Two circuit boards have to hang inside the round force sensor under a robot arm, and this part holds them. It is screwed up against a ring-shaped ledge, 115 mm inside and 136 mm outside, which has four M3 threads on a 124 mm circle at 45° to the main axes. Each board measures 76 x 38 mm, with holes at 67 x 29 mm; the boards' centres lie 20 mm either side of the sensor's axis, and they stand on 8 mm spacers with M3 studs. Eight thin gauge leads come down past the part on the main axes, about 50 mm from the centre. The sensor is sealed and dry, the boards weigh only grams, and 1,000 sensors are built a year.

The boards weigh next to nothing, so the outline follows from where things must pass and where they screw on. A flat plate does it: 5052 aluminium, 3 mm thick, laser cut and then tapped, with no bends.

The middle is a 76 x 78 mm rectangle, just large enough to carry both boards' spacers with 4.5 mm from each hole's centre to the edge. Four 10 mm wide ears reach out at 45° to the ledge's threads. They end 67 mm from the centre, 1 mm inside the ledge's rim. Between the ears the plate stays within 39 mm of the centre on the main axes, so the gauge leads come down freely at 50 mm.

The eight spacer studs screw straight into the plate. At 0.5 mm pitch, 3 mm of metal gives an M3 thread six turns, so no nuts are needed on the upper side, where nobody can reach once the plate is up.

The part in CadQuery (millimetres):

```python
"""Board carrier. The gauges' leads come down between its four ears.
Drawn upside down: z = 0 is the face against the ledge, and z points down, toward the boards."""

import cadquery as cq

CLEARANCE = {3: 3.4, 4: 4.5, 5: 5.5, 6: 6.6, 8: 9, 10: 11, 12: 14}  # ISO 273

BOARD_HOLES = (33.5, 14.5)
CARRIER, CARRIER_EAR = (76, 78, 3), 10
CARRIER_BOLT_CIRCLE = 124
BOARDS = [(0, -20), (0, 20)]
BOARD_SCREWS = [
    (x + i * BOARD_HOLES[0], y + j * BOARD_HOLES[1])
    for x, y in BOARDS
    for i in (-1, 1)
    for j in (-1, 1)
]
BOARD_SCREW_SIZE = 3

carrier = cq.Workplane("XY").rect(*CARRIER[:2]).extrude(CARRIER[2])
for angle in (45, -45):
    ears = (
        cq.Workplane("XY")
        .slot2D(CARRIER_BOLT_CIRCLE + CARRIER_EAR, CARRIER_EAR, angle)
        .extrude(CARRIER[2])
    )
    carrier = carrier.union(ears)

# clearance holes in the ears
carrier = (
    carrier.faces(">Z")
    .workplane(origin=(0, 0, CARRIER[2]))
    .polarArray(CARRIER_BOLT_CIRCLE / 2, 45, 360, 4)
    .hole(CLEARANCE[3])
)

# board spacer threads
carrier = (
    carrier.faces(">Z")
    .workplane(origin=(0, 0, CARRIER[2]))
    .pushPoints(BOARD_SCREWS)
    .hole(BOARD_SCREW_SIZE)
)

result = carrier
```
